The last pinion in a micro servo's gear train turns the output wheel and carries the wheel that drives it. Heights z are from the case's underside.

1. Turns freely on a fixed, hardened pin, Ø1.2, greased, at up to 530 rpm.
2. Drives a 36-tooth wheel 4:1: module 0.3, 25° pressure angle, shift −1.45, tips Ø10.36, z 20.4 to 24, axis 6.4 mm away.
3. Carries a separate 33-tooth wheel at z 18.95 to 20.25, which brings in 0.23 N·m in a stall. The joint must not rely on adhesive for torque.
4. Room along the pin: z 18.9 to 24.1, between another gear and the case's roof.
5. Tooth load in a stall: 170 N. Long life is needed at a quarter of that.
6. Cut with a module 0.3 hob. Yearly need: 3,000.

Four to one against 36 teeth means 9 teeth. So few would be undercut by the hob: with a tooth depth of 1.25 modules below the pitch line, the shift must be at least 1.25 − 9 × sin²25° / 2 = 0.446. I take +0.45. The root circle is then 2.22 mm, and the 1.23 mm bore, with 0.03 of play on the pin, leaves a rim of 0.5 mm.

170 N on such small teeth calls for hard flanks, so it is 16MnCr5, turned, hobbed and case-hardened.

It is 5.1 mm long, which leaves 0.05 mm at each end. The teeth run the full length, but over the lowest 1.3 mm they are turned down to 3.0 mm. There they fit a toothed hole in the wheel, which drives them by their flanks. The full teeth above, 3.5 mm over the tips, form the shoulder that the wheel is pushed against. A 0.1 mm chamfer starts the wheel, and one of 0.15 mm opens the bore at the other end.

The model, in FreeCAD:

```python
"""Third pinion. z = 0 is its lower face, 18.95 above the case's underside."""

import math
import FreeCAD as App
import Part
from FreeCAD import Vector

LEAD_IN, FINE_LEAD_IN = 0.3, 0.15  # chamfers at the seats; the fine one where the wall or the seat is too small for more


class Gear:
    def __init__(self, teeth, shift, tip, low, high, backlash=0.01):
        self.teeth = teeth
        self.shift = shift
        self.tip = tip  # outside diameter
        self.low = low  # levels of its two faces
        self.high = high
        self.backlash = backlash  # comes off each tooth's thickness

    @property
    def root(self):
        return MODULE * (self.teeth - 2.5 + 2 * self.shift)

    @property
    def width(self):
        return self.high - self.low


MODULE, PRESSURE_ANGLE = 0.3, 25
THIRD_WHEEL = Gear(33, -1.55, 9.44, 18.95, 20.25)
THIRD_PINION = Gear(9, 0.45, 3.5, 18.95, 24.05, 0.005)
STUB_HEIGHT = 0.4
STUB_LEAD_IN = 0.1
PIN_BORE = 1.23


def polar(radius, angle):
    return Vector(radius * math.cos(angle), radius * math.sin(angle), 0)


def lead_in(x, z, d, size=LEAD_IN, way=1, arc=360):
    """The cone that chamfers the mouth of a seat which opens up (1) or down (-1), over an arc about +x."""
    cone = Part.makeCone(d / 2 - size, d / 2 + size, 2 * size, Vector(0, 0, -2 * size), Vector(0, 0, 1), arc)
    cone.rotate(Vector(0, 0, 0), Vector(0, 0, 1), -arc / 2)
    if way < 0:
        cone.rotate(Vector(0, 0, 0), Vector(1, 0, 0), 180)
    return cone.translated(Vector(x, 0, z))


def half_tooth(gear, radius):
    """Half the angle that a hobbed tooth takes up at this radius: the fillet that the hob's corner leaves, and the involute above it."""
    involute = lambda a: math.tan(a) - a
    alpha, pitch, root = math.radians(PRESSURE_ANGLE), MODULE * gear.teeth / 2, gear.root / 2
    roll = math.sqrt(max(radius ** 2 - root ** 2, 0))
    if roll * math.tan(alpha) < pitch - root:
        corner = MODULE * (math.pi / 4 - 1.25 * math.tan(alpha)) + gear.backlash / 2
        return math.pi / gear.teeth + (roll - corner) / pitch - math.atan(roll / root)
    thickness = MODULE * (math.pi / 2 + 2 * gear.shift * math.tan(alpha)) - gear.backlash
    return thickness / (2 * pitch) + involute(alpha) - involute(math.acos(pitch * math.cos(alpha) / radius))


def spline(points):
    curve = Part.BSplineCurve()
    curve.interpolate(points)
    return curve.toShape()


def gear_outline(gear):
    """Hobbed teeth, the first on +x."""
    root, tip = gear.root / 2, gear.tip / 2
    radii = [root + (tip - root) * (k / 8) ** 2 for k in range(9)]
    step = 2 * math.pi / gear.teeth
    edges = []
    for k in range(gear.teeth):
        rise, fall = ([polar(r, k * step + side * half_tooth(gear, r)) for r in radii] for side in (-1, 1))
        next_rise = polar(root, (k + 1) * step - half_tooth(gear, root))
        edges += [
            spline(rise),
            Part.Arc(rise[-1], polar(tip, k * step), fall[-1]).toShape(),
            spline(fall[::-1]),
            Part.Arc(fall[0], polar(root, (k + 0.5) * step), next_rise).toShape(),
        ]
    return Part.Face(Part.Wire(edges))


def stub_d(pinion):
    """A pinion's teeth are turned down to this diameter where they carry its wheel."""
    return round(pinion.root + 2 * STUB_HEIGHT, 1)


gear = THIRD_PINION
bore = PIN_BORE
carries = THIRD_WHEEL

part = gear_outline(gear).extrude(Vector(0, 0, gear.width))
part = part.cut(Part.makeCylinder(bore / 2, gear.width))
part = part.cut(lead_in(0, gear.width, bore, FINE_LEAD_IN))
if carries:
    stub = stub_d(gear) / 2
    profile = [(stub - STUB_LEAD_IN, 0), (gear.tip, 0), (gear.tip, carries.width), (stub, carries.width), (stub, STUB_LEAD_IN)]
    points = [Vector(x, 0, z) for x, z in profile]
    turning = Part.Face(Part.makePolygon(points + points[:1])).revolve(Vector(0, 0, 0), Vector(0, 0, 1), 360)
    turning.rotate(Vector(0, 0, 0), Vector(0, 0, 1), 180 / gear.teeth)  # its seam lies between two teeth
    part = part.cut(turning)

result = part
Part.show(result)
```
